- Insulates the copper coils of a 400 V three-phase motor from the steel of one stator slot.
- The core is 80 mm long. Measured from the motor's axis, a slot runs from 56 mm out to 75.25 mm. Its flat sides are 4.8 mm apart at 56 mm and 7.5 mm at 71.2 mm; the outer end is round, with a 3.75 mm radius.
- The coils leave the slot straight and begin to turn 5 mm beyond each end of the core.
- A separate paper closes the slot's inner side. It laps inside the liner, out to 61 mm from the axis.
- Copper space is scarce: the whole slot has 118 mm².
- Insulation class F, 155 °C. Varnish fills the slot afterwards.
- 36 slots in each motor and 300 motors a year: 10,800 pieces.

Class F rules out ordinary cellulose papers, so the liner is aramid. It is a strip about 42 mm wide, cut from sheet and folded into a U that follows the slot's sides and round end.

The paper is 0.3 mm thick. The peak of 400 V is 566 V, which puts 1.9 kV on each millimetre, well within what aramid paper holds. Thicker paper would cost copper: at 0.3 mm it already takes about 13 of the slot's 118 mm².

It is 86 mm long, so 3 mm stands out at each end of the core. There the wires would otherwise lie against the sharp edge of the end sheet. The cuffs stop 2 mm before the coils begin to turn.

Both legs run in to 56 mm, the full depth of the slot. That gives the closing paper 5 mm of leg to lie behind, and no bare steel faces the copper.

CAD program (build123d, mm):

```python
"""Slot liner."""

from math import copysign, cos, radians, sin, tan
from build123d import *

CUT = Mode.SUBTRACT


def polar(r, angle):
    return r * cos(radians(angle)), r * sin(radians(angle))


CORE_L = 80
SLOTS = 36
SLOT_FROM = 56
SLOT_AT = 71.5
SLOT_R = 3.75
LINER_T = 0.3
CUFF = 3


def slot_section(r, start, centre=SLOT_AT):
    """The room between parallel stator teeth, from start to a round end of radius r."""
    lean = 180 / SLOTS
    u, v = polar(r, 90 + lean)
    half = v - (centre + u - start) * tan(radians(lean))
    with BuildSketch(mode=Mode.PRIVATE) as sketch:
        with BuildLine():
            Polyline((centre + u, v), (start, half), (start, -half), (centre + u, -v))
            ThreePointArc((centre + u, -v), (centre + copysign(r, centre - start), 0), (centre + u, v))
        make_face()
    return sketch.sketch


with BuildPart() as liner:
    with BuildSketch():
        add(slot_section(SLOT_R, SLOT_FROM))
        add(slot_section(SLOT_R - LINER_T, SLOT_FROM), mode=CUT)
    extrude(amount=CORE_L + 2 * CUFF)

result = liner.part
```
